One wall of an oil tank inside a grab's lower beam also carries the valve block, on its dry side. Positions are in mm from the wall's lower left corner, seen from that side.
- It closes an opening 550 wide and 455 high between steel plates, which are set against it and welded, with no leak at its edges.
- The block covers 5 to 105 across and 250 to 450 up. Four M12 screws hold it, at 20 and 90 across, 268 and 430 up.
- Oil enters the tank from the block through a 25 mm port at (55, 330) and 8 mm drains at (88, 330) and (83, 405), sealed by O-rings in the block.
- Two 60 mm pipes pass through at (75, 50) and (265, 405).
- No screw may open a leak path from the tank.
- 40 a year.

The screws decide the thickness. An M12 needs 24 mm of thread and a hole 32 mm deep; in a 40 mm wall that stops 7.5 mm short of the oil, so no thread has to be sealed.

O-rings need a flatter face than rolled plate has. Grinding all of it would be wasted, so I grind a land 110 mm wide along the left edge, 0.5 mm deep and full height. It gives the block 5 mm a side, and the wheel can run straight through from top to bottom. Ports and threads are drilled after that, so they sit square to the finished land.

The wall is S355 for welding, cut by plasma. The pipe holes are bored to 60.2 mm, a close fit for an oil-tight weld, which plasma can't hold through 40 mm. To the left of the block and above it, the wall's edges are welded on the tank side only: the block stands 5 mm from the plates there, too near for a fillet.

The part in CadQuery (millimetres):

```python
"""Valve wall, seen from its dry side: x runs across and y up, and the lower left corner lies at (-275, 2120).
The tank's side is z = 0, and the dry side z = 40."""

import math
import cadquery as cq

FIT_UP = 0.2
BEAM_X = 290
BEAM_Z = 2100
BEAM_TOP = 2600
BEAM_TOP_T = 25
BEAM_FLOOR_T = 20
BEAM_SIDE_T = 15
VALVE_WALL_T = 40
LAND_W, LAND_DEPTH = 110, 0.5  # ground along one edge of the valve wall, for the block's O-rings
BALANCE = ((-200, 2170), (-10, 2525))
BALANCE_D = 60
VALVE_X = -220
VALVE_Z = 2450
OUTLET_D = 25
GALLERY_Y = 75
PILOT_OFF = 33
VALVE_SCREWS = [(x, y) for x in (-35, 35) for y in (-62, 100)]
RELIEF_DRAIN_X = 28


def tapped_hole(d, depth, thread_d, thread_depth, point=118):
    """A blind hole down from the origin, with its thread; depth runs to the drill's tip."""
    cone = d / 2 / math.tan(math.radians(point / 2))
    return (
        cq.Workplane("XZ")
        .polyline([
            (0, 0),
            (thread_d / 2, 0),
            (thread_d / 2, -thread_depth),
            (d / 2, -thread_depth),
            (d / 2, cone - depth),
            (0, -depth),
        ])
        .close()
        .revolve(360, (0, 0), (0, 1))
    )


BEAM_IN = BEAM_X - BEAM_SIDE_T
TANK_FLOOR = BEAM_Z + BEAM_FLOOR_T
TANK_ROOF = BEAM_TOP - BEAM_TOP_T
LAND_T = VALVE_WALL_T - LAND_DEPTH
WALL_SCREWS = [(VALVE_X + x, VALVE_Z + y) for x, y in VALVE_SCREWS]
DRAINS = [(PILOT_OFF, 0), (RELIEF_DRAIN_X, GALLERY_Y)]
WALL_DRAINS = [(VALVE_X + x, VALVE_Z + y) for x, y in DRAINS]
WALL_TAP = (32, 24)

wall = (
    cq.Workplane("XY")
    .moveTo(0, (TANK_FLOOR + TANK_ROOF) / 2)
    .rect(2 * BEAM_IN, TANK_ROOF - TANK_FLOOR)
    .pushPoints(BALANCE)
    .circle((BALANCE_D + FIT_UP) / 2)
    .pushPoints([(VALVE_X, VALVE_Z)])
    .circle(OUTLET_D / 2)
    .pushPoints(WALL_DRAINS)
    .circle(8 / 2)
    .extrude(VALVE_WALL_T)
)

land = cq.Workplane("XY", origin=(-BEAM_IN, TANK_FLOOR, LAND_T)).box(
    LAND_W, TANK_ROOF - TANK_FLOOR, LAND_DEPTH, centered=False
)
wall = wall.cut(land)

screw_hole = tapped_hole(10.2, WALL_TAP[0], 12, WALL_TAP[1])
for x, z in WALL_SCREWS:
    wall = wall.cut(screw_hole.translate((x, z, LAND_T)))

result = wall
```
